Every joint drive in our robot reads its motor's angle from a magnet ring. This part carries that ring on the motor shaft. With 21 drives a robot we need 63,000 a year.

Heights count from the circuit board's surface. The shaft is 10 mm in diameter and ends at 2.9. Above it, the inner ring of the shaft's bearing has its face at 5.7. The magnet ring is 26 by 30 mm and 1 thick, and must lie from 1.5 to 2.5.

A second magnet ring, 12 mm outside and from 0.5 to 2.5 high, sits inside on the same axis and turns at another speed. The fixed cover round the shaft has a 12.5 mm hole from 5.2 down to 4.4, then a 16 mm recess down to 3.0, where its flat underside begins.

The shaft makes up to 3,200 turns a minute. The part must not be magnetic, and nothing may touch.

The part has to climb from a wide, low ring to a narrow shaft, through a stepped hole and over a second magnet. That makes a stepped hat with walls of about 1 mm. At 63,000 a year it is moulded, in nylon with 30% glass: not magnetic, and stiff enough at that thickness.

A neck 0.8 mm thick is bonded on the shaft and stops on the bearing's inner ring, which sets the height. Below the narrow hole the hat widens to 15 mm in the 16 mm recess. Its hollow clears the inner magnet by 0.5 mm at the side and 0.4 above.

From there a flat disc, 1 mm thick, runs out to 25.96 mm, and the magnet ring is bonded round it. The disc stays 0.5 mm under the cover.

A flat of about 0.6 mm on the rim takes the gate, so its scar can't push the magnet off centre.

CAD program (build123d, mm):

```python
"""Encoder hub."""

from dataclasses import dataclass, field
from build123d import *

GAP = 0.5
TUBE_OD = 7
ROTOR_BEARING = (10, 15, 4)
BOND = 0.04
JOURNAL = ROTOR_BEARING[0] + 0.004
SPRING_SEAT = 5.2
SPRING_FITTED = 0.5
OUTPUT_RING, ROTOR_RING = (TUBE_OD, 12, 0.5, 2.5, 7.8), (26, 30, 1.5, 2.5, 15.2)


def turned(*points, at=(0, 0)):
    """A solid of revolution about z through (radius, z) points."""
    face = Face(Wire.make_polygon([(r, 0, z) for r, z in points]))
    return Solid.revolve(face, 360, Axis.Z).moved(Pos(*at) * Rot(0, 0, 37))


def block(x0, x1, y0, y1, z0, z1):
    return Solid.make_box(x1 - x0, y1 - y0, z1 - z0, Plane((x0, y0, z0)))


def one(shape):
    """The result of a boolean as one shape."""
    solids = shape.solids()
    return solids[0] if len(solids) == 1 else Compound(list(solids))


def ring(bore, od, z0, z1, at=(0, 0)):
    return turned((bore / 2, z0), (od / 2, z0), (od / 2, z1), (bore / 2, z1), at=at)


def reflected(v, plane):
    return v - plane.z_dir * 2 * v.dot(plane.z_dir)


def encoder_hub():
    """Stops on the rear bearing's inner ring, and carries the rotor's encoder ring out over the output's; z = 0 is the board."""
    bore, _, low, high, _ = ROTOR_RING
    top, roof, inner, shaft = SPRING_SEAT + SPRING_FITTED, OUTPUT_RING[3] + 0.4, OUTPUT_RING[1] / 2 + GAP, (JOURNAL + BOND) / 2
    raw = turned((shaft, top), (shaft + 0.8, top), (shaft + 0.85, roof + 1), (inner + 0.95, roof + 1), (inner + 1, high), ((bore - BOND) / 2, high), ((bore - BOND) / 2, low),
                 (inner + 0.05, low), (inner, roof), (shaft, roof))
    flat = block(bore / 2 - 0.6, bore, -bore, bore, 0, top)  # keeps the gate's scar off the magnet
    return Casting(one(raw.cut(flat)), one(above(low).cut(ring(0, 2 * inner + 1, 0, roof))), gate=((1, 0), low))


@dataclass
class Casting:
    """A piece drawn along z: as it leaves the die, all that lies above the parting, its gate, and what is machined."""
    raw: Solid
    above: Solid
    cuts: list = field(default_factory=list)
    gate: tuple = ((0, 1), 0)  # toward which side, and the parting's height there
    slides: dict = field(default_factory=dict)
    pull: int = 1

    def part(self):
        with BuildPart() as piece:
            add(self.raw)
            for kinds in (("face", "slot"), ("bore",), ("drill", "ream", "tap", "sink")):
                if tools := [cut.solid() for cut in self.cuts if cut.kind in kinds]:
                    add(tools, mode=Mode.SUBTRACT)
        return piece.part

    def mirrored(self, plane):
        gate = reflected(Vector(*self.gate[0], self.gate[1]), plane)
        return Casting(self.raw.mirror(plane), self.above.mirror(plane), [cut.mirrored(plane) for cut in self.cuts],
                       ((gate.X, gate.Y), gate.Z), {way: s.mirror(plane) for way, s in self.slides.items()}, round(reflected(Vector(0, 0, 1), plane).Z))


FAR = 400


def above(z):
    return block(-FAR, FAR, -FAR, FAR, z, FAR)


result = encoder_hub().part()
```
